When the carriage of a linear guide is taken out of its base, this part keeps a row of loose 4 mm balls from falling out sideways; in service it must touch neither balls nor track. From the line of ball centres, the track's groove has a root slot 1.5 mm wide that ends 3.2 mm out, and the carriage's end caps, whose outer faces are 108 mm apart, have slots 1 mm wide and 0.8 mm deep running inward to 5 mm past the ball line, 1.2 mm deep at the mouth to clear a bend, and closed by a rubber seal. Balls are pushed in past its middle during assembly, and 2,000 are used each year.

Only a thin wire fits between the balls and the bottom of the root slot. A 0.8 mm wire centred 2.5 mm from the ball line clears the balls by 0.1 mm and the slot's bottom by 0.3 mm.

It is bent from 301 spring wire into a long flat bracket. The outside length is 108 mm, so the 7 mm legs lie flush in the cap slots, where the seal pinches them. No screw or clip is needed. But the pinch only holds the wire and does not place it: the legs end 4.5 mm past the ball line, 0.5 mm short of the slots' inner ends, so a wire pushed fully in touches the balls. The legs must be made 7.6 mm long, to stop on those ends with the wire 2.6 mm from the ball line, 0.2 mm clear of both the balls and the root slot's bottom. The corners are bent to 1.6 mm on the centreline.

To let a ball in, the middle of the wire must move aside by 2.4 mm. Taken as a beam held at both ends over 107 mm, it bends to 24 x 190,000 x 0.4 x 2.4 / 107² = about 380 MPa. Spring steel returns from that.

CAD program (build123d, mm):

```python
"""Ball retainer. Runs along the loaded balls; its legs lie in the return caps, under the end seals.

y = 0 is the wire's centreline, 2.5 mm outside the line of ball centres; the legs point inward, to -y.
"""

from build123d import *

CAP_T = 9
WIRE_D = 0.8
WIRE_R = 1.6
WIRE_LEG = 7
SLIDER_L = 90
WIRE_X = SLIDER_L / 2 + CAP_T - WIRE_D / 2

with BuildPart() as part:
    with BuildLine() as path:
        FilletPolyline((-WIRE_X, -WIRE_LEG), (-WIRE_X, 0), (WIRE_X, 0), (WIRE_X, -WIRE_LEG), radius=WIRE_R)
    with BuildSketch(Plane((-WIRE_X, -WIRE_LEG, 0), z_dir=(0, 1, 0))):
        Circle(WIRE_D / 2)
    sweep(path=path.line)

result = part.part
```
